A wooden propeller is held on a petrol engine by six M5 screws, and wood crushes under screw heads. The part wanted goes between heads and hub.

- Hub: beech, 52 mm in diameter, 24 mm thick.
- Screws: M5 x 40 on a 30 mm circle, evenly spaced, heads 8.5 mm across, about 2 kN each. The engine's threads are 13 mm deep.
- A 9.9 mm centring pin stands 34 mm out of the engine's flange and passes right through.
- 6 N m peak torque at up to 8,500 rpm, so it must run true.
- Rain and fuel film. People handle it at every propeller change.
- 50 a year.

Six bare heads would press on the wood with 2,000 N/33 mm² = 61 N/mm², far more than beech bears across the grain. A 51 mm disc has about 1,820 mm² under it and brings that down to 6.6 N/mm². It covers nearly the whole 52 mm hub without standing out.

The disc is 5 mm thick, so it spreads the load between the screws rather than dishing under each head. With the 24 mm hub it leaves 11 mm of screw in the engine's 13 mm threads.

I turn it from 6061 on both faces, which keeps them parallel and the disc balanced, then drill six 5.5 mm holes in a jig and anodise it. The bore is 10.1 mm, close on the 9.9 mm pin, so the disc runs true. A 1 mm chamfer on the outer front edge spares fingers.

CAD program (CadQuery, mm):

```python
"""Propeller washer."""

import cadquery as cq

EDGE_BREAK = 1
CLEAR = {2: 2.4, 2.2: 2.5, 2.9: 3.2, 3: 3.4, 4: 4.5, 5: 5.5, 6: 6.6}  # holes for screws
PROP_BOLTS = 30
PILOT_D = 10
WASHER = (51, 5)
WASHER_BORE = PILOT_D + 0.1


def make_propeller_washer():
    return (
        cq.Workplane("XY")
        .circle(WASHER[0] / 2)
        .extrude(WASHER[1])
        .faces(">Z")
        .edges()
        .chamfer(EDGE_BREAK)
        .faces(">Z")
        .workplane(origin=(0, 0, WASHER[1]))
        .hole(WASHER_BORE)
        .polarArray(PROP_BOLTS / 2, 30, 360, 6)
        .hole(CLEAR[5])
    )


result = make_propeller_washer()
```
